- Sits inside the lower end of a plastic thigh socket and passes the knee's load into its wall.
- Heights in mm from the knee axis, along the thigh.
- Socket, inside (half width, front, rear): floor at 58.7: 28, 29, 28; at 75: 31.5, 35, 29; at 85: 34, 40, 30; nearly square with rounded corners. The floor is 3.4 thick, with four 14 mm holes on a 36 mm square.
- Below: a flat titanium plate at 55, with an M6 × 16 screw through each hole, 11 mm beyond the plate. The joint must not loosen as the plastic creeps.
- The limb's liner comes down to 80 in the middle.
- The socket holds by suction, so no air may pass.
- 108 N m at each step; 4,130 N once. Sweat, -10 to 60 °C.
- 3,000 a year.

Plastic creeps under a screw head, so metal has to reach the plate. Four feet, 13.4 mm across at the root, pass through the socket's holes and end at 55 mm, 0.3 mm beyond its underside. The screws then clamp metal to metal.

The wall follows the socket up to 85 mm, which gives 26 mm of bonded height. Spread over front and rear, 108 N m presses with about 6 × 108,000 / (2 × 60 × 26²) = 8 MPa.

The cup is drop forged in 7075 and aged to T6: a thin bowl with thick bosses suits forging, and milling would cut most of a block away. The wall is 2.5 mm thick and the floor 3.3 mm. The bosses run out into the corners and taper for the die.

Only the feet are faced and tapped. The M6 holes are blind, 12.5 mm of thread under a closed boss, so the suction holds. Anodising prepares the surface for the adhesive.

The cup's wall stands 0.5 mm inside the socket's all round, as room for the adhesive. A cup that fills the socket exactly has none: each side leans out by 6 mm in 26, so a film of 0.1 mm there lifts the cup by 0.4 mm, and the feet, only 0.3 mm proud, miss the plate. The feet can shift by (14 - 13.4) / 2 = 0.3 mm in their holes, so a gap of 0.3 mm could close on one side; 0.5 mm keeps at least 0.2 mm of adhesive there. The cup is pressed down onto the socket's floor until the adhesive has set. If 0.1 mm of film stays under it, the feet still stand 0.2 mm proud.

The model, in FreeCAD:

```python
"""Anchor cup."""

import math
import FreeCAD as App
import Part
from FreeCAD import Vector

UPPER_ROOT = 28.5  # root of the upper pyramid, from the knee axis
PLATE_Z = 21.5
PLATE_T = 5
FOUR_HOLE = 36  # four-hole socket plate, M6
ANCHOR_END = UPPER_ROOT + PLATE_Z + PLATE_T
SOCKET_END = ANCHOR_END + 0.3
SOCKET_WALL = 3.4
ANCHOR_WALL = 2.5
ANCHOR_GAP = 0.5  # room for the adhesive, more than the feet's play in their holes
ANCHOR_FLOOR = 62
ANCHOR_TOP = 85
ANCHOR_FOOT_D = 13.4
ANCHOR_BOSS_D = 15
ANCHOR_BOSS_TOP = 71.5
# d, pitch, start, end
ANCHOR_TAPPED = (6, 1, ANCHOR_END, ANCHOR_END + 12.5)  # blind, so that the socket keeps its suction
SOCKET = [(SOCKET_END, 31, -31, 31, 0, 4, 4), (75, 35, -39, 32.5, -3, 3.2, 3.4), (105, 44, -54, 35.5, -9, 2.4, 2.6), (145, 56, -69, 43, -13, 2.1, 2.1), (200, 65, -80, 51, -15, 2.1, 2.1),
          (270, 73, -90, 57, -16, 2.1, 2.3), (300, 76, -93, 59, -17, 2.1, 2.4), (318, 78, -95.5, 63.5, -17, 2.1, 2.45), (331, 80.3, -99, 72, -17, 2.1, 2.5), (340, 83.5, -104, 83, -17, 2.1, 2.5)]
BRIM_SLANT, BRIM_FROM, BRIM_FULL = 10, 160, 300  # the brim flares, forms a seat for the ischium behind, and falls toward the groin
BRIM_DROP = SOCKET[-1][1] * math.tan(math.radians(BRIM_SLANT))
LINER_CUFF = 4
LINER_TOUCH = 118


def even(rows, count):
    """Rows at even steps, on curves that pass through the given ones and never overshoot them."""
    steps = [math.hypot(b[0] - a[0], max(abs(v - u) for u, v in zip(a[1:6], b[1:6]))) ** 0.6 for a, b in zip(rows, rows[1:])]
    rates = [[(v - u) / h for u, v in zip(a, b)] for a, b, h in zip(rows, rows[1:], steps)]
    slopes = [rates[0], *([2 * p * q / (p + q) if p * q > 0 else 0 for p, q in zip(a, b)] for a, b in zip(rates, rates[1:])), rates[-1]]
    out = []
    for i in range(count):
        s, k = i * sum(steps) / (count - 1), 0
        while k < len(steps) - 1 and s > steps[k]:
            s, k = s - steps[k], k + 1
        t, h = s / steps[k], steps[k]
        out.append([(1 + 2 * t) * (1 - t) ** 2 * a + t * (1 - t) ** 2 * h * p + t * t * (3 - 2 * t) * b + t * t * (t - 1) * h * q for a, b, p, q in zip(rows[k], rows[k + 1], slopes[k], slopes[k + 1])])
    return out


def spline(points, first, last):
    """A cubic spline through the points at parameters 0, 1, 2..., with the given end derivatives."""
    n = len(points) - 1
    poles = [points[0], points[0] + first * (1 / 3), *points[1:-1], points[-1] - last * (1 / 3), points[-1]]
    for _ in range(60):  # the inner poles settle quickly
        for i in range(1, n):
            before = 1 / 4 if i == 1 else 1 / 6
            after = 1 / 4 if i == n - 1 else 1 / 6
            poles[i + 1] = (points[i] - poles[i] * before - poles[i + 2] * after) * (1 / (1 - before - after))
    curve = Part.BSplineCurve()
    curve.buildFromPolesMultsKnots(poles, [4] + [1] * (n - 1) + [4], [float(k) for k in range(n + 1)], False, 3)
    return curve.toShape()


def limb_section(z, half, front, rear, mid, full_front, full_rear, crease=90, ridge=0, slant=0):
    """A section of the shin or thigh: two superellipses, with a crease on each side."""
    def spot(angle, side):
        s, c = math.sin(math.radians(angle)), math.cos(math.radians(angle))
        depth, power = (mid - front, full_front) if c > 0 else (rear - mid, full_rear)
        size = (abs(s) ** power + abs(c) ** power) ** (-1 / power)
        lift = ridge * max(0, 1 - abs(angle - crease) / 24) ** 2
        x = side * (half + lift) * size * s
        return Vector(x, mid - (depth + lift) * size * c, z - slant * x)

    edges = []
    for side, a, b, n in ((1, 0, crease, 5), (1, crease, 180, 8), (-1, 180, crease, 8), (-1, crease, 0, 5)):
        step = (b - a) / n
        ways = [(spot(a + step / 50, side) - spot(a, side)) * 50, (spot(b, side) - spot(b - step / 50, side)) * 50]
        edges.append(spline([spot(a + k * step, side) for k in range(n + 1)], *ways))
    return Part.Wire(edges)


def lofted(rows, section=limb_section, count=18):
    return Part.makeLoft([section(*row) for row in even(rows, count)], True, False, False, 8)


def inside_of(rows, wall):
    """Rows of a limb, one wall further in; under a crown they also sink."""
    out = []
    for k, (z, half, front, rear, *rest) in enumerate(rows):
        a, b = rows[max(k - 1, 0)], rows[min(k + 1, len(rows) - 1)]
        leans = [math.atan2(abs(a[i]) - abs(b[i]), b[0] - a[0]) for i in (1, 2, 3)]
        sink = wall * max(0, math.sin(leans[1]))
        less = [(wall - sink * math.sin(lean)) / math.cos(lean) for lean in leans]
        out.append((z - sink, half - less[0], front + less[1], rear - less[2], *rest))
    return out


def run_on(rows, length):
    """The rows with one more, so much further along the same lines."""
    a, b = rows[-2:]
    return [*rows, tuple(v + (v - u) * length / (b[0] - a[0]) for u, v in zip(a, b))]


def thigh_section(z, half, *row):
    rise = min(max((z - BRIM_FROM) / (BRIM_FULL - BRIM_FROM), 0), 1)
    return limb_section(z, half, *row, slant=BRIM_DROP / half * rise**2 * (3 - 2 * rise))


def socket_room():
    """Rows of the socket's inside, fuller at the corners so that the wall is even."""
    return [(*row[:5], *(2 + (full - 2) * (1 + 2 * SOCKET_WALL / row[1]) for full in row[5:])) for row in inside_of(even(SOCKET, 24), SOCKET_WALL)]


def slab(bottom, top):
    """All the space between two heights, wider than the cup."""
    return Part.makeBox(200, 200, top - bottom, Vector(-100, -100, bottom))


def limb_model(depth=0):
    """The inside of the socket, or what lies so deep under it."""
    return lofted(inside_of(run_on(socket_room(), 2 * LINER_CUFF), depth), thigh_section, 28)


def anchor_room():
    """The inside of the anchor cup, and on above its rim."""
    room = lofted(inside_of([row for row in socket_room() if row[0] < LINER_TOUCH], ANCHOR_GAP + ANCHOR_WALL), count=8)
    room = room.common(slab(ANCHOR_FLOOR, LINER_TOUCH + 10)).Solids[0]
    return room.makeFillet(2, [e for e in room.Edges if e.CenterOfMass.z < ANCHOR_FLOOR + 0.01])


def anchor_bosses():
    """Each boss runs out into its corner."""
    height = ANCHOR_BOSS_TOP - ANCHOR_FLOOR
    r = ANCHOR_BOSS_D / 2
    r_top = r - height * math.tan(math.radians(8))
    nose = Part.makeCone(r, r_top, height, Vector(0, 0, ANCHOR_FLOOR), Vector(0, 0, 1), 180)
    profile = Part.makePolygon([
        Vector(-r, 0, ANCHOR_FLOOR),
        Vector(r, 0, ANCHOR_FLOOR),
        Vector(r_top, 0, ANCHOR_BOSS_TOP),
        Vector(-r_top, 0, ANCHOR_BOSS_TOP),
        Vector(-r, 0, ANCHOR_FLOOR),
    ])
    boss = nose.fuse(Part.Face(profile).extrude(Vector(0, -2 * ANCHOR_BOSS_D, 0))).removeSplitter()
    boss.translate(Vector(0, -FOUR_HOLE / math.sqrt(2), 0))
    return [boss.rotated(Vector(0, 0, 0), Vector(0, 0, 1), angle) for angle in (45, 135, 225, 315)]


def anchor_feet():
    height = SOCKET_END + SOCKET_WALL - ANCHOR_END
    r = ANCHOR_FOOT_D / 2
    return [Part.makeCone(r - height * math.tan(math.radians(3)), r, height, Vector(x, y, ANCHOR_END)) for x, y in HOLES]


def tap_floor(thread):
    d, pitch, start, end = thread
    return end + math.copysign(1.8 * pitch, end - start)


HOLES = [(x, y) for x in (-FOUR_HOLE / 2, FOUR_HOLE / 2) for y in (-FOUR_HOLE / 2, FOUR_HOLE / 2)]

cup = limb_model(ANCHOR_GAP).common(slab(SOCKET_END + SOCKET_WALL, ANCHOR_TOP))
cup = cup.cut(anchor_room().cut(anchor_bosses()))
cup = cup.fuse(anchor_feet())

d, pitch, start, end = ANCHOR_TAPPED
for x, y in HOLES:
    cup = cup.cut(Part.makeCylinder(d / 2, end - ANCHOR_END, Vector(x, y, ANCHOR_END)))
    cup = cup.cut(Part.makeCylinder((d - pitch) / 2, tap_floor(ANCHOR_TAPPED) - ANCHOR_END, Vector(x, y, ANCHOR_END)))

result = cup
Part.show(result)
```
